Two drag chains meet at the saddle between a welding robot's column and arm: one comes from the column, one goes on to the arm. One part is to hold both moving ends.

Origin on the saddle's flat face; x out from the face, y to the rear, z up.

- Saddle: two M5 threads at y = 128, z = -30 and 40. The plate ends at y = 144.
- Arm chain: hangs from a level face at z = 181, with M4 screws at x = -83 and -63, y = 128, entering from below.
- Column chain: sits on the front of an upright face at y = 283, with M4 screws at x = 35 and 55, z = -42.5.
- Each chain pulls with up to 20 N in any direction.
- Yearly need: 60.

The two chain seats face different ways, one down and one forward, and both lie well off the saddle. A single sheet can reach them: a post 36 mm wide rises and folds over into a shelf, and a tail 45 mm high runs to the rear and folds outward. That takes two bends and no welding.

The sheet is S235, 5 mm thick. The post is loaded worst: 20 N at the shelf's chain screws acts up to 160 mm from the upper saddle screw and gives 3.2 N m. Across that screw's hole, where 30.5 x 5 mm is left, this is 3,200 / 127 = 25 MPa, so the thickness serves stiffness and gives the M4 screws about seven turns of thread.

The blank is laser-cut, folded with a 5 mm inside radius, tapped and powder-coated. Both M5 holes lie in the post, where they can be reached from outside.

The model, in build123d:

```python
"""Chain bracket."""

from collections import namedtuple
from build123d import *

UP, DOWN, RIGHT, LEFT, BACK, FRONT = (0, 0, 1), (0, 0, -1), (1, 0, 0), (-1, 0, 0), (0, 1, 0), (0, -1, 0)
ON_BASE = (Align.CENTER, Align.CENTER, Align.MIN)
CLEAR = {3: 3.4, 4: 4.5, 5: 5.5, 6: 6.6, 8: 9, 10: 11, 12: 13.5}
MODULE_W = 130
SLIDER_TOP = 76
COLUMN_BACK, COLUMN_Y = 306, 1090
MAST_HIGH = 1410
ARM_Z = 1500
SADDLE_X = COLUMN_BACK - SLIDER_TOP
CHAIN_T, CHAIN_BOLTS = 5, [(128, -30), (128, 40)]
CHAIN_POST, CHAIN_SHELF_Z, CHAIN_SHELF_L, CHAIN_TAIL, CHAIN_TAIL_Y, CHAIN_TAIL_L = (110, 146), 186, 98, (-65, -20), 288, 72
CHAIN_FOOT, CHAIN_FOOT_Y, CHAIN_Z_X, CHAIN_Y_X, CHAIN_ARM_Y = (60, 50), 1227, 275, 157, 1102
CHAIN_SCREWS = (-10, 10)
Chain = namedtuple("Chain", "axis fixed moving foot head heading rising links sense pieces")
NARROW_CHAIN = ("Chain link", "Chain end link", "Chain end link")
CHAIN_Z = Chain("Z", "column", "saddle", (CHAIN_Z_X, CHAIN_FOOT_Y, MAST_HIGH - CHAIN_FOOT[1] / 2), (CHAIN_Z_X, COLUMN_Y + CHAIN_TAIL_Y - CHAIN_T, ARM_Z + sum(CHAIN_TAIL) / 2), UP, BACK, 16, 1, NARROW_CHAIN)
CHAIN_Y = Chain("Y", "arm", "saddle", (CHAIN_Y_X, CHAIN_ARM_Y, ARM_Z + MODULE_W / 2), (CHAIN_Y_X, COLUMN_Y + sum(CHAIN_POST) / 2, ARM_Z + CHAIN_SHELF_Z - CHAIN_T), FRONT, UP, 20, -1, NARROW_CHAIN)


def facing(at, way, x_dir=None):
    """The place at a point whose z axis points that way."""
    return Location(Plane(origin=at, x_dir=x_dir or (BACK if abs(way[0]) > 0.9 else RIGHT), z_dir=way))


def boss(points, way, diameter, length, mode=Mode.ADD):
    with Locations(*[facing(point, way) for point in points]):
        Cylinder(diameter / 2, length, align=ON_BASE, mode=mode)


def drill(points, face, diameter, depth):
    """Holes in the face that looks that way."""
    boss(points, tuple(-v for v in face), diameter, depth, Mode.SUBTRACT)


def folded(plane, points, thickness):
    """Section of a bent sheet that lies to the left of the points, with an inside radius of one thickness."""
    line = [Vector(point) for point in points]
    normals = [Vector(a.Y - b.Y, b.X - a.X).normalized() for a, b in zip(line, line[1:])]
    pairs = list(zip([normals[0], *normals], [*normals, normals[-1]]))
    other = [point + (a + b) * (thickness / (1 + a.dot(b))) for point, (a, b) in zip(line, pairs)]
    with BuildSketch(plane) as sketch:
        Polygon(*line, *other[::-1], align=None)
        for near, far, (a, b) in list(zip(line, other, pairs))[1:-1]:
            for corner, radius in zip((far, near) if a.cross(b).Z > 0 else (near, far), (thickness, 2 * thickness)):
                fillet(sketch.vertices().sort_by_distance(corner)[0], radius)
    return sketch.sketch


post = [(CHAIN_T, CHAIN_TAIL[0]), (CHAIN_T, CHAIN_SHELF_Z), (CHAIN_T - CHAIN_SHELF_L, CHAIN_SHELF_Z)]
tail = [(CHAIN_TAIL_L, CHAIN_TAIL_Y), (0, CHAIN_TAIL_Y), (0, CHAIN_POST[0])]
with BuildPart() as bracket:
    extrude(folded(Plane.XZ.offset(-CHAIN_POST[1]), post, CHAIN_T), CHAIN_POST[1] - CHAIN_POST[0])
    extrude(folded(Plane.XY.offset(CHAIN_TAIL[0]), tail, CHAIN_T), CHAIN_TAIL[1] - CHAIN_TAIL[0])
    drill([(0, y, z) for y, z in CHAIN_BOLTS], LEFT, CLEAR[5], CHAIN_T)
    for chain, face in ((CHAIN_Y, DOWN), (CHAIN_Z, FRONT)):
        drill([Vector(chain.head) - Vector(SADDLE_X + x, COLUMN_Y, ARM_Z) for x in CHAIN_SCREWS], face, 4, CHAIN_T)

result = bracket.part
```
